Needed: the top cover of a driverless pallet truck's body, 300 a year, for indoor use. x from the centreline, y back from the bumper, z from the floor.

- Side covers end at z 1,068, outer faces x ±409. Their front there is at y 70.
- Rear panels end at the same height. Their outer faces run from (±409, 483) to (±381, 532), then straight in toward the mast.
- Side frames stand inside the cover, up to z 1,097 from y 175 to 466, outer faces x ±407.
- Four 25 mm posts carry the cover at (±365, 240) and (±365, 420), tops at z 1,232. They are glued into it, and screwed from below to a frame at z 1,045.
- A forward-swinging handle arm, 90 wide, back at y 126, rises through the front. Mast and ducts: within x ±240 from y 472.
- Corner lamps rise to z 1,097, with legs of 100 mm from (±409, 70).
- The parked handle lies over the middle. Its 28 mm loops reach x ±219. The grips are at y 293, z 1,257, and the loops' lower corners at y 243, z 1,224.
- Two 22 mm stop buttons at (±340, 465), struck by palm with 200 N.

It must come off forwards while the mast stays.

A shell over 800 mm wide, at 300 a year, suits thermoforming: one tool face, ABS, 3 mm wall. That asks for draft, so all sides lean 1.5°.

The rim is at z 1,074, a 6 mm joint above the side covers. The top is at 1,235, so its inside rests on the posts. A valley runs from front to back under the handle. Its slopes leave about 30 mm below the ends of the grips for fingers, and about 13 mm at the loops' rounded lower corners.

The handle's arm and the mast get notches that are open to the front and rear, so the cover lifts and slides off forwards. Its posts go with it, and their feet pass over the lamps only when it is lifted more than 52 mm; 60 will do. The parked handle leaves about 13 mm, so it has to be swung forward and held down first. The lamps' corners are routed out with 2.5 mm of gap.

The side frames set the width. With the rim at x ±410.6, the leaning wall's inside would be at 407.0 at the frames' top edges, z 1,097, and would touch them. So the rim is at ±412.6, which puts the wall's inside at 409.0 there and leaves 2 mm on each side. That makes the cover 825.2 mm wide, and its rim stands 3.6 mm out past the side covers.

The stop buttons sit on the flat rear corners, 51 mm from the nearest posts. How far the skin gives there under a 200 N blow has to be tested.

The model, in CadQuery:

```python
"""Cap."""

import math
import cadquery as cq

CORNER = 45                                 # upright corners of bumper, covers and lamps
UPPER_Z = 1041
UPPER_T = 4
UPPER_TOP = UPPER_Z + UPPER_T
MAST_OUT = 240
SKIN_X = 409
SHELL = 3
DRAFT = 1.5
COVER_LEAN = 70
COVER_REAR = 480
SLOT_HALF = 66
CAP_LOW, CAP_TOP, CAP_HALF, CAP_FRONT, CAP_REAR = 1074, 1235, 412.6, 69, 533      # the half width leaves 2 to a side frame's top edge
CAP_CHAMFER = [(CAP_HALF, COVER_REAR), (383, CAP_REAR)]
STOP_BUTTONS = [(-340, 465), (340, 465)]
LAMP_LEG = 100
LAMP_H = 52
LAMP_R = 12
BODY_LAMP = (SKIN_X, COVER_LEAN)
DUCT_Y = 472


def tan(angle):
    return math.tan(math.radians(angle))


def symmetric(points):
    """A closed outline from its right half."""
    return [*points, *((-p[0], *p[1:]) for p in reversed(points))]


def outline(points, grow):
    """A polygon, grown with sharp corners."""
    wire = cq.Wire.makePolygon([cq.Vector(x, y, 0) for x, y in points], close=True)
    return cq.Sketch().face(wire.offset2D(grow, "intersection")[0])


def pad(width, height, radius):
    return cq.Sketch().rect(width, height).vertices().fillet(radius).reset()


def is_sharp(edge, solid):
    """Whether two faces meet at the edge without a blend."""
    middle = edge.positionAt(0.5)
    normals = [face.normalAt(middle) for face in edge.ancestors(solid, "Face").Faces()]
    return normals[0].getAngle(normals[-1]) > math.acos(0.999)


def lamp_room(gap):
    """What a lamp takes of a corner: x and y run inward from the corner, z up from the lamp's floor."""
    profile = pad(LAMP_LEG + gap + 50, LAMP_H + 2 * gap, LAMP_R + gap)
    middle = ((LAMP_LEG + gap - 50) / 2, LAMP_H / 2)
    leg = (
        cq.Workplane("YZ", origin=(-10, 0, 0))
        .center(*middle)
        .placeSketch(profile)
        .extrude(LAMP_LEG + 20)
    )
    return (
        cq.Workplane("XZ", origin=(0, -10, 0))
        .center(*middle)
        .placeSketch(profile)
        .extrude(-LAMP_LEG - 20)
        .intersect(leg)
    )


LAMP_GAP = 2.5


def cap_form():
    """The inside of the top cap, carried 30 below its rim: a sloped brow, a valley for the handle, and notches for its arm and the mast."""
    low, flare, inset = CAP_LOW - 30, 30 * tan(DRAFT), SHELL
    plan = (
        outline(symmetric([(CAP_HALF, CAP_FRONT), *CAP_CHAMFER]), flare - inset)
        .vertices("not <Y").fillet(20 + flare - inset).reset()
        .vertices("<Y").fillet(CORNER + flare - inset).reset()
    )
    form = (
        cq.Workplane("XY", origin=(0, 0, low))
        .placeSketch(plan)
        .extrude(CAP_TOP - inset - low, taper=DRAFT)
    )

    # the brow rises from (72, 1150) to (210, CAP_TOP) in y and z
    brow = cq.Plane(origin=(0, 72, 1150), xDir=(1, 0, 0), normal=(0, 1150 - CAP_TOP, 210 - 72))
    form = form.cut(cq.Workplane(brow).workplane(offset=-inset).rect(2000, 2000).extrude(300))
    form = form.edges(cq.selectors.NearestToPointSelector((0, 210, CAP_TOP))).fillet(25 - inset)
    form = (
        form.edges()
        .filter(
            lambda e: e.BoundingBox().zmin > 1140
            and not (abs(e.Center().x) < 1 and 150 < e.Center().y < 300)
        )
        .fillet(9 - inset)
    )

    valley = (
        outline(symmetric([(62, 1088), (400, 1300)]), inset)
        .vertices("<Y").fillet(30 + inset).reset()
        .faces().val()
        .moved(cq.Location((0, 40, 0), (1, 0, 0), 90))
    )
    form = form.cut(cq.Workplane(obj=cq.Solid.extrudeLinear(valley, cq.Vector(0, 600, 60))))

    grow = inset - flare
    spread = 260 * tan(DRAFT)
    for half, y0, y1 in ((SLOT_HALF + 2, 0, 152), (MAST_OUT + 6, DUCT_Y - 6, 640)):
        width, length, radius = 2 * (half + grow), y1 - y0 + 2 * grow, 12 + inset
        foot = pad(width, length, radius)
        head = pad(width + 2 * spread, length + 2 * spread, radius + spread)
        notch = (
            cq.Workplane("XY", origin=(0, (y0 + y1) / 2, low - 1))
            .placeSketch(foot, head.moved(cq.Location((0, 0, 260))))
            .loft()
        )
        form = form.cut(notch)

    solid = form.val()
    return (
        form.edges()
        .filter(lambda e: e.BoundingBox().zmax > CAP_LOW and is_sharp(e, solid))
        .fillet(SHELL)
    )


def make_cap():
    below = cq.Workplane("XY", origin=(0, 0, CAP_LOW)).rect(2000, 2000).extrude(-200)
    lamp = lamp_room(LAMP_GAP).translate((-BODY_LAMP[0], BODY_LAMP[1], UPPER_TOP))
    buttons = (
        cq.Workplane("XY", origin=(0, 0, CAP_TOP))
        .pushPoints(STOP_BUTTONS)
        .circle(22.5 / 2)
        .extrude(2 * SHELL, both=True)
    )
    return (
        cap_form()
        .solids()
        .shell(SHELL)
        .cut(below)
        .cut(lamp)
        .cut(lamp.mirror("YZ"))
        .cut(buttons)
    )


result = make_cap()
```
